Between the two doors of a laboratory freezer stands a fixed, foam-filled post, and this part is its visible front, on which the magnetic seals of both doors land. It fills a space 120 mm wide and 1620 mm high, flush with the 0.8 mm sheet above and below; measured from the post's centre line, seals 11.4 mm wide land at 46 mm on each side with a 6 mm wide heating cable behind them, the lips of plastic frames lie behind its long edges from 55 mm outwards, and steel joining strips 84 mm wide lap 28 mm behind each end. Damp room air reaches it, it is wiped with detergent or 70% ethanol, any metal in it must be earthed through the strips, and 1,500 are needed a year.

Two magnetic seals must hold on this face, so it is steel: DC01, 0.8 mm thick to lie flush with its neighbours. Thin steel also passes the cable's heat straight to the line where ice would form. Powder coating protects it from damp and wiping. The laser-cut edges, drawn square, are first broken by 0.2 mm on both faces, as powder draws thin on a sharp edge.

It is a flat laser-cut blank of 119 x 1619 mm with no bends. The frame lips already back its long edges, and a flange there would run into them. A blank exactly as large as its space would not fit, as some 0.08 mm of powder on each edge would make it about 0.16 mm too large both ways. So each edge stands back by 0.5 mm, which leaves a gap of about 0.42 mm after coating, and the frame lips still lap the long edges by 4.5 mm.

Four 3.3 mm holes take 3.2 mm rivets into the joining strips. They lie 13.5 mm from each end of the blank, which is 14 mm from the end of its space and so in the middle of the 28 mm lap, and 33 mm from the centre line. A 6.7 mm rivet head then reaches out to 36.4 mm, while the seal starts at 40.3 mm, so no head can hold the seal off the steel. The coating is masked at the laps, so the rivets also carry the earth.

CAD program (build123d, mm):

```python
"""Post skin. The origin is on the floor, under the post's centre line and 80 mm in front of its face; Y points to the rear and Z up, and the lower end is at Z = 190.5."""

from build123d import *

FACE = 80
SKIN = 0.8
BAY, MID, OPEN_W, OPEN_H = 367, 1000, 534, 1540  # middle and size of a door opening
BREAKER_W = 40
POST = BAY - OPEN_W / 2 - BREAKER_W
REACH = OPEN_H / 2 + BREAKER_W
GAP = 0.5  # between each edge and the end of its space, before coating
RIVET_HOLE = 3.3
STRIP_LAP = 28
POST_RIVETS = [(x, FACE, MID + k * (REACH - STRIP_LAP / 2)) for k in (-1, 1) for x in (-33, 33)]
SUB = Mode.SUBTRACT
ALONG = {"X": (0, 90, 0), "Y": (-90, 0, 0), "Z": (0, 0, 0)}


def block(xs, ys, zs, mode=Mode.ADD):
    with Locations((sum(xs) / 2, sum(ys) / 2, sum(zs) / 2)):
        Box(*[abs(b - a) for a, b in (xs, ys, zs)], mode=mode)


def about(middle, size):
    return middle - size / 2, middle + size / 2


def holes(d, places, axis="Z", length=20):
    with Locations(*places):
        Cylinder(d / 2, length, rotation=ALONG[axis], mode=SUB)


with BuildPart() as part:
    block((GAP - POST, POST - GAP), (FACE, FACE + SKIN), about(MID, 2 * (REACH - GAP)))
    holes(RIVET_HOLE, POST_RIVETS, "Y")

result = part.part
```
